A helical-scan tape drive needs the fixed lower half of its 44 mm head drum, 20,000 a year. Heights are along the drum's axis from the underside of the spinning upper half: 8 mm tape wraps half round, its lower edge 4 mm down at mid-wrap, which is toward -Y, and following a helix that falls 8.1 mm per turn, anticlockwise seen from above. The part stands on a base, about 36 mm across, whose face is at -5 with an 8.02 mm centring bore and three M2 threads at 15 mm radius, toward +X, +Y and -Y. It holds a ground shaft of 2.995 mm, supports the lower bearing's inner ring (4.3 mm outside) at +0.8, and carries a transformer ring 24 x 12 x 1.55 mm that must stay 0.1 mm below its partner at -1.55; head leads pass down 15 mm from the axis, midway between +X and +Y. The heads' screws spin with the upper half, 13.6 to 16.8 mm from the axis, and hang down to -1.3.

The tape slides on this part and the heads pass just above it, so track, ledge and shaft seat must be true to one another. It is die cast in aluminium A380, then those three are turned in one chucking, the tool moving along the axis in step with the spindle to cut the ledge. It needs the other 157 degrees to come back, so the upright step drawn at the ledge's low end must become a ramp; the tape has left the drum there. The top, the web's top and the shoulder, both end and side, are turned in the same chucking, because a casting holds only about 0.1 mm and the gaps here are 0.15 and 0.1 mm. The spigot, which has 0.02 mm of play in its bore, and the web's underside are turned in a second.

The walls left as cast, those of the pocket above the web, the hub in it and the skirt's bore, would stick in the die if they stood upright. They have 2 degrees of draft, which opens the bores from 39 mm and narrows the hub from 8 mm toward the mouth by about 0.1 mm a side.

The top ends at -0.15, which leaves the spinning half a gap of 0.15 mm. The ledge stands out 0.4 mm and follows the 8.1 mm lead, a slope of 3.35 degrees. It covers 203 degrees, so the tape is guided before and after its half turn.

The web's top is at -3.2: with the 1.55 mm transformer ring on it, the gap is 0.1 mm. The three M2 screws' heads stand on it too, under the path of the heads' screws. Pan heads, 1.6 mm high, end at -1.6 and clear them by 0.3 mm; higher heads won't do. The web is 1.8 mm thick and sits on the base at -5. Below that, the outer wall hangs round the base as a skirt of 39 mm bore, and an 8 mm spigot centres the part.

The shaft is pressed into a 2.975 mm seat 8.5 mm long, which keeps it upright. A 4.2 mm shoulder at its top carries only the bearing's inner ring.

The model, in FreeCAD:

```python
"""Lower drum."""

import FreeCAD as App
import Part
from FreeCAD import Vector

TAPE_W = 8
DRUM_D = 44
DRUM_FOOT = -7.7
DRUM_SEAT = -5
DRUM_WEB = -3.2
LEDGE_W, LEDGE_ARC, LEDGE_LEAD = 0.4, (175, 378), 8.1
LEDGE_TOP = -TAPE_W / 2 + LEDGE_LEAD * (270 - LEDGE_ARC[0]) / 360
DRUM_SCREWS = ((15, 0), (0, 15), (0, -15))
HEAD_LEADS = (10.6, 10.6)
BEARING_Z = (0.8, 6)
DRUM_GAP = 0.15
SPIGOT_D, SKIRT_D, SHAFT_SEAT, SHOULDER_D = 8, 39, 2.975, 4.2
DRAFT = 0.035  # a side, per mm of depth: 2 degrees, for the walls left as cast


def rod(d, z, length, x=0, y=0):
    return Part.makeCylinder(d / 2, length, Vector(x, y, z))


def cone(d, z, length, draft):
    """A round piece, d across at z and wider by the draft toward its other end."""
    r, h = d / 2, abs(length)
    return Part.makeCone(r, r + draft * h, h, Vector(0, 0, z), Vector(0, 0, length))


r, (start, end) = DRUM_D / 2, LEDGE_ARC
drop = LEDGE_LEAD * (end - start) / 360
helix = Part.makeHelix(LEDGE_LEAD, drop + 0.1, r, 0, True)
profile = Part.makePolygon(
    [
        Vector(r - 2, 0, 0),
        Vector(r + 2, 0, 0),
        Vector(r + 2, 0, 9),
        Vector(r - 2, 0, 9),
        Vector(r - 2, 0, 0),
    ]
)
ramp = Part.Wire(helix).makePipeShell([profile], True, True)
ramp.Placement = App.Placement(
    Vector(0, 0, LEDGE_TOP - drop), App.Rotation(Vector(0, 0, 1), end)
)
# the tape's lower edge runs on it
ledge = (
    rod(DRUM_D + 2 * LEDGE_W, DRUM_FOOT, LEDGE_TOP - DRUM_FOOT)
    .cut(rod(DRUM_D - 2, DRUM_FOOT, LEDGE_TOP - DRUM_FOOT))
    .cut(ramp)
)

drum = rod(DRUM_D, DRUM_FOOT, -DRUM_GAP - DRUM_FOOT)
# the spigot is turned, and so stays straight
drum = drum.cut(cone(SKIRT_D, DRUM_SEAT, -5, DRAFT).cut(rod(SPIGOT_D, DRUM_SEAT - 5, 5)))
drum = drum.cut(cone(SKIRT_D, DRUM_WEB, 5, DRAFT).cut(cone(SPIGOT_D, DRUM_WEB, 5, -DRAFT)))
drum = drum.fuse(rod(SHOULDER_D, -DRUM_GAP, DRUM_GAP + BEARING_Z[0]))
drum = drum.cut(rod(SHAFT_SEAT, DRUM_FOOT, 20))
drum = drum.fuse(ledge).removeSplitter()
for x, y in [*DRUM_SCREWS, HEAD_LEADS]:
    drum = drum.cut(rod(2.4, DRUM_SEAT, 3, x, y))

result = drum.removeSplitter()
Part.show(result)
```
